Two uprights carry the radiator on the skid and hold its upper and lower tank together. One part should fit both ends: 200 a year.

Heights are from the skid's pads, lengths from the radiator's mid-plane, depths outward from the tank ends.

- **Tanks:** M16 threads at ±142 mm, at heights of 103.8 and 1,856.2 mm. This spacing squeezes the core gaskets.
- **Pad:** two M12 threads at ±108 mm, 36 mm out.
- **Fan shroud:** on the engine side, against a face 175 mm from the mid-plane. Four M8 screws, 35 mm out, at 290, 750, 1,210 and 1,670 mm.
- **Stay:** its steel lug meets the same face at 1,830 mm, 48 to 64 mm out.

Free room: 110 mm out and 1,940 mm up. On the skid itself, the door's threshold leaves 84 mm. Filled, the radiator puts 3.9 kN on each upright; lorry braking adds 3.1 kN toward either end of the set. They also lift the bare radiator.

Each upright is a channel, laser cut and folded from 4.76 mm S235 and powder coated once the stay's lug is welded on.

The 350 mm web lies flat on the tank ends. Its four 17.5 mm holes leave the M16 bolts 0.75 mm of play either way, so a jig draws the tanks to their distance and the bolts clamp them there. The flanges turn outward, away from the cores. They are 64 mm deep, so the stay's lug has flange behind its full thickness.

At the bottom the web folds out into a foot with two 13.5 mm holes. The web stands above the pad, so the weight goes almost straight down. Even without the flanges, 3,900 / (310 × 4.76) = 2.6 MPa at the lifting hole.

The thickness serves the shroud's M8 threads, which get almost four turns. They are tapped in both flanges, so the same part, turned round, fits the other end. Only the lug makes a left and a right: it belongs on the engine side, so half the uprights get it on one flange and half on the other.

A 40 mm hole below the upper tank takes a lifting hook.

The part in FreeCAD (millimetres):

```python
"""Radiator side: one of the two uprights.

x runs from the radiator's mid-plane, y outward from the tank ends,
and z from the middle of the cores, 980 mm above the skid's pads.
"""

import FreeCAD as App
import Part
from FreeCAD import Vector
from math import sqrt

STRAP = 4.76
PLATE = 6.35
PAD = 12.7
BEND_RADIUS = {STRAP: 5}  # inside, as air bending leaves it
RELIEF, CORNER_GAP = 1.5, 0.5  # a relief reaches past its bend; flanges stop short of each other at a corner
CLEAR = {12: 13.5, 16: 17.5}
SIDES = (-1, 1)
X, Y, Z = Vector(1, 0, 0), Vector(0, 1, 0), Vector(0, 0, 1)
SKID_H = 210
RADIATOR_FOOT_Y, RADIATOR_FOOT_X = 912, 108
CRANK_Z = 760
FAN_RISE = 430
CORE_H = 1600
TANK, TANK_L = (254, 152.4), 860
TANK_Z = (CORE_H + TANK[1]) / 2
RADIATOR_HALF, RADIATOR_SIDE, RADIATOR_FLANGE = TANK_L + PLATE / 2 + PAD, 350, 64
TANK_BOLTS = [(s * 142, 0, 0) for s in SIDES]
SHROUD_SCREW_Y, SHROUD_SCREW_Z = 35, (-690, -230, 230, 690)


def block(xs, ys, zs):
    spans = [sorted(s) for s in (xs, ys, zs)]
    return Part.makeBox(*[b - a for a, b in spans], Vector(*[a for a, _ in spans]))


def drill(points, way, diameter, reach=10):
    """Holes through all that lies within reach of each point."""
    return [Part.makeCylinder(diameter / 2, 2 * reach, Vector(*p) - way * reach, way) for p in points]


def flange(start, end, out, up, t, depth):
    """An edge flange along the outer corner from start to end."""
    r = BEND_RADIUS[t]
    bend = r + t

    def at(u, v):
        return start + out * u + up * v

    def middle(radius):
        return at(-bend + radius / sqrt(2), bend - radius / sqrt(2))

    section = Part.Wire([
        Part.Arc(at(-bend, 0), middle(bend), at(0, bend)).toShape(),
        Part.makeLine(at(0, bend), at(0, depth)),
        Part.makeLine(at(0, depth), at(-t, depth)),
        Part.makeLine(at(-t, depth), at(-t, bend)),
        Part.Arc(at(-t, bend), middle(r), at(-bend, t)).toShape(),
        Part.makeLine(at(-bend, t), at(-bend, 0)),
    ])
    return Part.Face(section).extrude(end - start)


foot = SKID_H - CRANK_Z - FAN_RISE
top = TANK_Z + 80
half = RADIATOR_SIDE / 2
bend = BEND_RADIUS[STRAP] + STRAP
u, v = half - bend, foot + bend  # where the flat of the sheet ends

side = block((-u, u), (0, STRAP), (v, top))
parts = [flange(Vector(-u, 0, foot), Vector(u, 0, foot), -Z, Y, STRAP, RADIATOR_FLANGE)]
for s in SIDES:
    parts.append(flange(Vector(s * half, 0, v), Vector(s * half, 0, top), X * s, Y, STRAP, RADIATOR_FLANGE))
    # above a square relief both flanges run on to close the corner
    rise, tip = (bend + RELIEF, RADIATOR_FLANGE), STRAP + CORNER_GAP
    parts.append(block((s * half, s * (half - STRAP)), rise, (v, foot + tip)))
    parts.append(block((s * u, s * (half - tip)), rise, (foot, foot + STRAP)))
side = side.multiFuse(parts).removeSplitter()

holes = drill([(x, y, z + s * TANK_Z) for s in SIDES for x, y, z in TANK_BOLTS], Y, CLEAR[16])
holes += drill([(s * RADIATOR_FOOT_X, RADIATOR_FOOT_Y - RADIATOR_HALF, foot) for s in SIDES], Z, CLEAR[12])
holes += drill([(s * half, SHROUD_SCREW_Y, z) for s in SIDES for z in SHROUD_SCREW_Z], X, 8)
holes += drill([(0, 0, TANK_Z - 160)], Y, 40)  # for a lifting hook
side = side.cut(Part.makeCompound(holes))

result = side
Part.show(result)
```
